Units of a battery tower connect as each is lowered on the last. This part sits in the upper unit's floor and holds the pins. Heights in mm from the top of the unit below, positions from the connector's middle.

- Floor: from 2 to 5.5, window 37 x 97. Countersunk 3.9 x 13 tapping screws from below at (±17, ±58). A 1.5 sponge gasket on the floor is squeezed to 1.
- Rising from below: a collar, 36 x 96 at its foot with 1° of draft, 31 high, whose rim squeezes 6 mm sponge to 4. Inside it float contact towers, 28 high, and two sleeves at (0, ±38), 31 high, bored 6.6 down to 0.5. This part must centre them before any pin arrives.
- Pins: 6 across at (0; -22, 0, 22), collars 9.6 x 6; 2 across at (±9, ±11), collars 4 x 6. Collars end at 37.5, the longest pin at 3.
- A lock above: 2.9 screws at (0, ±38), seats at 44. Behind the pins' collars it reaches down to 37.6, with sleeves 9.9 across on the 6 mm pins and posts 7 across on the 2 mm pins.

About 40 N pushes up, to be tested. 467 V, IP55. 300,000 a year.

The housing is a cup turned upside down over the collar, moulded in flame-retardant PBT-GF30 because it separates pins at up to 467 V.

- **Cup.** It is 37 x 97 mm at its mouth and tapers like the collar, at least 0.5 mm clear of it all round. Its floor lies at 35, so the collar's rim at 31 leaves the sponge 4 mm.
- **Pin bosses.** The floor is 2.5 mm thick, too thin for 6 mm collars. Bosses carry on down to 30 and stop 2 mm above the towers.
- **Guides.** Two guide pins reach down to 2.5. They enter their sleeves (31 - 2.5) - (28 - 3) = 3.5 mm of travel before the longest pin reaches its tower. They still end 0.5 mm above the unit's underside, so a unit set on a flat floor doesn't stand on them. Crossed 2 mm ribs form them, as a solid 6 mm pin would sink while cooling.
- **Flange.** A 1 mm land sets the gasket's squeeze. Four screws share the push, 40 / 4 = 10 N each.

The part in CadQuery (millimetres):

```python
"""Plug housing."""

from math import radians, tan
import cadquery as cq

GAP = 2  # the dark seam between two units
DRAFT, FINE_DRAFT = 1, 0.5  # of moulded walls; of ribs and bores
MOULD_WALL = 2.5
ROOT_R = 0.6
TAPPER_PILOT = 3.3
TAPPER_BOSS = 8.5
SMALL_PILOT = 2.3
SMALL_BOSS = 6.5
WALL = 3.5
CONTACT_PITCH = 22
GUIDE_Y = 38
SERIES, RETURN, EARTH = (0, -CONTACT_PITCH), (0, 0), (0, CONTACT_PITCH)
SIGNAL_X, SIGNAL_Y = 9, 11  # data pair and interlock pair
FLANGE, FLANGE_T, FLANGE_SCREW, FLANGE_PILOT = (52, 132, 6), 3, (17, 58), 11.5
LAND_H = 1
FLANGE_GASKET_W = 5
COLLAR = (36, 96, 6)
COLLAR_WALL = 2
COLLAR_PLAY = 0.5
TOWER_H = 28
CUP_H = 35
SEAT_L = 6
OVERTRAVEL = 2  # free beyond every pin and tower once the upper unit has seated; the lower unit's roof and this floor may bow 1 together
POWER = dict(pin=6, collar=9.6, boss=14)
SIGNAL = dict(pin=2, collar=4, boss=7.4)
GUIDE_D = 6
GUIDE_RIB = 2
GUIDE_TIP = 2.5
LOCK_OFF = 6.5
LOCK_PILOT = 7.5
PLUG_TOP = CUP_H + MOULD_WALL
PLUG_BOSS_Z = TOWER_H + OVERTRAVEL


def across(y):
    return [(0, -y), (0, y)]


def corners(x, y):
    return [(-x, -y), (x, -y), (-x, y), (x, y)]


POWER_CONTACTS, SIGNAL_CONTACTS = [SERIES, RETURN, EARTH], corners(SIGNAL_X, SIGNAL_Y)


def level(z0, z1):
    """A workplane at z0 that faces z1."""
    return cq.Workplane(cq.Plane((0, 0, z0), (1, 0, 0), (0, 0, 1 if z1 > z0 else -1)))


def disc(d, z0, z1, at, draft=0):
    """A disc from z0 to z1 at each place; with draft it narrows toward z1."""
    return level(z0, z1).pushPoints(at).circle(d / 2).extrude(abs(z1 - z0), taper=draft)


def oblong(w, h, r, z0, z1, grow=0):
    """A rounded block that narrows toward z1."""
    sketch = cq.Sketch().rect(w + 2 * grow, h + 2 * grow).vertices().fillet(r + grow)
    return level(z0, z1).placeSketch(sketch).extrude(abs(z1 - z0), taper=DRAFT)


def cored(d, z0, z1, at):
    """A hole over a core pin, d across at half its depth."""
    return disc(d + abs(z1 - z0) * tan(radians(FINE_DRAFT)), z0, z1, at, FINE_DRAFT)


def round_roots(piece, z, walled=False):
    """Rounds the feet of all that stands on the level z, and of the wall round it."""
    floors = piece.faces("|Z").filter(lambda face: abs(face.Center().z - z) < 1e-4).vals()
    edges = [edge for face in floors for wire in (face.Wires() if walled else face.innerWires()) for edge in wire.Edges()]
    return piece.newObject(edges).fillet(ROOT_R)


def connector_flange(face):
    """A land that bears on the shell's wall, a ledge for the gasket, and four blind screw bosses."""
    ledge, back, screws = face + LAND_H, face + FLANGE_T, corners(*FLANGE_SCREW)
    return (
        oblong(*FLANGE, ledge, face, grow=-FLANGE_GASKET_W)
        .union(oblong(*FLANGE, ledge, back))
        .union(disc(TAPPER_BOSS, back, face + FLANGE_PILOT + COLLAR_WALL, screws, DRAFT))
        .cut(cored(TAPPER_PILOT, face, face + FLANGE_PILOT, screws))
    )


def guide_pin():
    """Two crossed ribs with a tapered nose."""
    r, length = GUIDE_D / 2, CUP_H - GUIDE_TIP
    nose = (
        cq.Workplane("XZ")
        .polyline([(0, GUIDE_TIP), (r / 2, GUIDE_TIP), (r - 0.3, GUIDE_TIP + 3), (r, CUP_H), (0, CUP_H)])
        .close()
        .revolve(360, (0, 0), (0, 1))
    )
    return (
        level(CUP_H, GUIDE_TIP).rect(2 * GUIDE_D, GUIDE_RIB).extrude(length, taper=FINE_DRAFT)
        .union(level(CUP_H, GUIDE_TIP).rect(GUIDE_RIB, 2 * GUIDE_D).extrude(length, taper=FINE_DRAFT))
        .intersect(nose)
    )


floor, boss, guide = GAP + WALL, PLUG_TOP + LOCK_OFF, guide_pin()

housing = (
    connector_flange(floor)
    .union(oblong(*COLLAR, floor, PLUG_TOP, grow=COLLAR_PLAY + COLLAR_WALL))
    .cut(oblong(*COLLAR, floor, CUP_H, grow=COLLAR_PLAY))
)
housing = round_roots(housing, floor + FLANGE_T)

housing = (
    housing
    .union(disc(POWER["boss"], PLUG_TOP, boss - 1, POWER_CONTACTS, DRAFT))
    .union(disc(SMALL_BOSS, PLUG_TOP, boss, across(GUIDE_Y), DRAFT))
)
housing = round_roots(housing, PLUG_TOP, walled=True)

housing = (
    housing
    .cut(cored(SMALL_PILOT, boss, boss - LOCK_PILOT, across(GUIDE_Y)))
    .union(disc(POWER["boss"], CUP_H, PLUG_BOSS_Z, POWER_CONTACTS, DRAFT))
    .union(disc(SIGNAL["boss"], CUP_H, PLUG_BOSS_Z, SIGNAL_CONTACTS, DRAFT))
)
housing = round_roots(housing, CUP_H, walled=True)

for x, y in across(GUIDE_Y):
    housing = housing.union(guide.translate((x, y, 0)))

housing = housing.cut(disc(POWER["collar"] + 0.6, boss - 1, PLUG_TOP, POWER_CONTACTS, FINE_DRAFT))
for size, at in ((POWER, POWER_CONTACTS), (SIGNAL, SIGNAL_CONTACTS)):
    housing = (
        housing
        .cut(disc(size["collar"], PLUG_TOP - SEAT_L, PLUG_TOP, at))
        .cut(disc(size["pin"] + 0.2, PLUG_BOSS_Z, PLUG_TOP, at))
    )

result = housing
```
